Please design the top of the stand for a small bench robot arm. Take the arm's vertical axis as centre. Two wooden legs, each 30 x 88 in plan, stand under the ends with their centres 99 mm either side of the axis. Each takes two 4 mm countersunk wood screws from above, 20 mm in front of and behind the centreline.

The arm's spindle turns in two plastic bushes of 16 mm outside diameter. One goes 7 mm in from below. The other comes through a 5 mm plate glued on top and reaches 2 mm in. A servo hangs below on four M3 threaded inserts, 22 mm from the axis both ways; their outer thread is 6 mm, 4.5 at the core, and 7 mm long.

The arm weighs about 4 N and tilts the spindle with up to 0.4 N m. Stay within 260 x 100 mm. Indoor use, ten a year.

The board has to hold two bushes in line and give four inserts enough wood. Plywood suits both: it's stable across its width and needs only sawing, drilling and reaming for ten pieces.

I make it 228 x 88, flush with the legs' outer faces. Strength doesn't set the thickness. The load bends the board with some 0.4 N m, which gives about 0.15 MPa across the 16 mm bore. The fittings set it: at 15 mm the two bushes leave 6 mm between them, and the inserts' blind holes, 10 deep, leave 5 mm of wood above.

Both bushes share one straight 16 mm bore, so they line up without any adjustment. The insert holes are 4.7 mm, just over the thread's core, and are drilled from below. The leg screws get 4.2 mm holes with 8 mm countersinks, which put their heads flush with the top.

CAD program (build123d, mm):

```python
"""Top board."""

from build123d import *

BRIDGE_L, BRIDGE_W, TOP_T = 228, 88, 15
LEG_T = 30
LEG_X = (BRIDGE_L - LEG_T) / 2
LEG_SCREW_Y = 20
LEG_SCREW_CLEAR = 4.2
LEG_SCREW_SINK = 8
LEG_SCREWS = [(x, y) for x in (-LEG_X, LEG_X) for y in (-LEG_SCREW_Y, LEG_SCREW_Y)]
POST_PITCH = 44
POST_PILOT, POST_PILOT_DEPTH = 4.7, 10  # for their inserts under the board
POSTS = [(x * POST_PITCH / 2, y * POST_PITCH / 2) for x in (-1, 1) for y in (-1, 1)]
BUSH_D = 16
ON_BASE = (Align.CENTER, Align.CENTER, Align.MIN)

with BuildPart() as board:
    Box(BRIDGE_L, BRIDGE_W, TOP_T, align=ON_BASE)
    with Locations((0, 0, TOP_T)):
        Hole(BUSH_D / 2)
        with Locations(*LEG_SCREWS):
            CounterSinkHole(LEG_SCREW_CLEAR / 2, LEG_SCREW_SINK / 2, counter_sink_angle=90)
    with Locations(*POSTS):
        Cylinder(POST_PILOT / 2, POST_PILOT_DEPTH, align=ON_BASE, mode=Mode.SUBTRACT)

result = board.part
```
